A loose weight rests on top of a wafer cassette and rocks by about 5° on two 4 mm steel pins. Each pin is fixed in an ear of the weight and stands 8.5 mm out of it, into a 7 mm bore through an aluminium arm 8 mm wide. The bush lines this bore. The ear's face is 1.2 mm from the arm's inner face, and the two must never rub, as wafers lie below. People also use the weight as a grip, which loads each pivot with up to 60 N. The bush runs dry, in vacuum, at 15 to 60 °C. Two go into each product, 300 a year.

It has to guide the pin and keep the ear off the arm, so I make it a flanged bush. The flange is 9 mm across and 1 mm thick and lies on the arm's inner face. That leaves 0.2 mm to the ear, and if the weight drifts sideways, its ear meets plastic and not aluminium.

The material is static-dissipative PEEK, which slides on steel without grease. The sleeve is 8 mm long, the full width of the arm, and 7.04 mm in diameter for a press fit. The bore is reamed to 4.1 mm. Pressing closes it by about 0.04 mm, which still leaves it loose enough for the weight to fall freely on the cassette. The wall comes to 1.5 mm, about the least I would turn and press in this plastic.

The pin bears on 8.3 mm of length, so 60 N gives 60 / (4 × 8.3) = 1.8 MPa. Wear should be slight over a swing of 5°.

CAD program (OpenSCAD, mm):

```openscad
// Pivot bush.

$fn = 96;

BUSH_FIT = 0.04;
ARM_W = 8;
PIN_D = 4;
BUSH_D = 7;
BUSH_BORE = PIN_D + 0.1;
BUSH_FLANGE = [9, 1];  // diameter, length
edge = 0.3;            // chamfer at both ends

module bush() {
    bore_r = BUSH_BORE / 2;
    body_r = (BUSH_D + BUSH_FIT) / 2;
    flange_r = BUSH_FLANGE[0] / 2;
    top = ARM_W + BUSH_FLANGE[1];

    rotate_extrude()
        polygon([
            [bore_r, 0],
            [body_r - edge, 0],
            [body_r, edge],
            [body_r, ARM_W],
            [flange_r, ARM_W],
            [flange_r, top - edge],
            [flange_r - edge, top],
            [bore_r, top]
        ]);
}

bush();
```
